Housing of an air-opened needle valve for PVC paste; paste and air both reach 6 bar. 3,600 a year. Valves stand 26.5 mm apart.

Heights from the holder's top face, up positive:
- Holder: 16 mm bore, 22 deep, one clamp screw; the valve hangs on this face. Sight hole in front at −7.
- Nozzle: M12 × 1, shoulder at −46, end at −37.7, squeezing an 8 × 1.5 ring to 1.2.
- Needle: 2.5 mm. Its 2.5 × 1 ring sits in a 4.2 bore with its floor at −18.5, under a bush M5 × 0.5 whose 5.6 head seats at −10.5.
- Piston: 6 mm stem from −6, ring at −2; 16 mm disc from 5 to 10, lifting 0.5.
- Cap: M18 × 1 from above, lock nut at 23.
- Paste fitting: M5 from behind at −30, with a flat gasket.
- Leaks past either seal must show, and never mix.

Nearly everything here lies on one axis, so I turn the body from 6061 bar and bore it from both ends. Aluminium cuts fast, which counts at 3,600 a year.

The shank is 15.96 mm, to slide in the holder. A 21 mm head forms the shoulder and leaves 1.5 mm of wall outside the M18 thread. Even with 6 bar inside, that wall would see under 4 MPa, and 5.5 mm stay free to the next valve's body.

The paste's chamber ends at a 2.5 mm web with a 2.7 hole for the needle. Above it the bores step up, 4.2, then the M5 thread, then 6 and 16, so that ring, bush and piston all enter from the top. The drill goes deeper than the reamer in the ring's and the stem's bores.

A flat 6.5 mm from the axis seats the paste fitting's gasket and leaves 3.75 mm of thread. Its twin opposite takes a spanner. Between the two seals, a 1.5 mm hole at −7 lets any leak out to the sight hole.

The model, in FreeCAD:

```python
"""Valve body."""

import FreeCAD as App
import Part
from FreeCAD import Vector

WEEP_Z = -7
PORT_Z = -30
PORT_FLAT = (6.5, 12)
BODY_D, BODY_HEAD_D, BODY_Z = 16, 21, (-46, 23)
STEM_BORE = 6
PISTON_BORE = 16
CHAMBER_Z = (2, 13)
CAP_THREAD = 18
NOZZLE_THREAD = 12
TAPPED_L = 8
GLAND_FLOOR = -36.5
PASTE_BORE, PASTE_TOP, NEEDLE_HOLE, SEAL_BORE, SEAL_FLOOR, BUSH_Z = 5.5, -21, 2.7, 4.2, -18.5, (-17, -10.5, -8.5)  # the paste's seal on the needle
BUSH_THREAD = 5
BUSH_PITCH = 0.5
BUSH_TAPPED = -15
PORT = 5
FINE = 1
VENT_D = 1.5
REAR = Vector(0, 1, 0)
FRONT = Vector(0, -1, 0)
SIDES = (-1, 1)


def turned(profile):
    """Revolves (diameter, z) corners about z."""
    points = [Vector(d / 2, 0, z) for d, z in profile]
    face = Part.Face(Part.makePolygon(points + points[:1]))
    return face.revolve(Vector(0, 0, 0), Vector(0, 0, 1), 360)


def block(x0, x1, y0, y1, z0, z1):
    corner = Vector(min(x0, x1), min(y0, y1), min(z0, z1))
    return Part.makeBox(abs(x1 - x0), abs(y1 - y0), abs(z1 - z0), corner)


def rod(d, z0, z1):
    return Part.makeCylinder(d / 2, z1 - z0, Vector(0, 0, z0))


def lead_in(d, z, size=0.5):
    """Chamfers the mouth of a bore."""
    return Part.makeCone(d / 2, d / 2 + size, size, Vector(0, 0, z - size))


def body_profile():
    (low, top), shank = BODY_Z, BODY_D - 0.04
    return [(shank - 1, low), (shank, low + 0.5), (shank, 0), (BODY_HEAD_D, 0), (BODY_HEAD_D, top - 0.5), (BODY_HEAD_D - 1, top)]


low, top = BODY_Z
body = turned([(0, low), *body_profile(), (0, top)])

cuts = [rod(NEEDLE_HOLE, low, top), rod(PASTE_BORE, low, PASTE_TOP)]
for d, floor, reamed, stock in ((SEAL_BORE, SEAL_FLOOR, SEAL_FLOOR + 0.4, 0.1), (STEM_BORE, BUSH_Z[1], BUSH_Z[2], 0.2)):
    cuts += [rod(d - stock, floor, top), rod(d, reamed, top)]
cuts += [
    rod(BUSH_THREAD, BUSH_TAPPED, top),
    rod(BUSH_THREAD - BUSH_PITCH, BUSH_TAPPED - 1, top),
    rod(NOZZLE_THREAD, low, low + TAPPED_L),
    rod(NOZZLE_THREAD - FINE, low, GLAND_FLOOR),
    rod(PISTON_BORE, CHAMBER_Z[0], top),
    rod(CAP_THREAD - FINE, CHAMBER_Z[1], top),
    rod(CAP_THREAD, top - TAPPED_L, top),
    lead_in(PISTON_BORE, CHAMBER_Z[1]),
    lead_in(STEM_BORE, CHAMBER_Z[0]),
]
for s in SIDES:  # the port's flat, and one opposite for a spanner
    cuts.append(block(-BODY_D, BODY_D, s * PORT_FLAT[0], s * BODY_D, PORT_Z - PORT_FLAT[1] / 2, PORT_Z + PORT_FLAT[1] / 2))
cuts.append(Part.makeCylinder(PORT / 2, BODY_D, Vector(0, 0, PORT_Z), REAR))
cuts.append(Part.makeCylinder(VENT_D / 2, BODY_D, Vector(0, 0, WEEP_Z), FRONT))  # between the paste's seal and the air's

for tool in cuts:
    body = body.cut(tool)

result = body.removeSplitter()
Part.show(result)
```
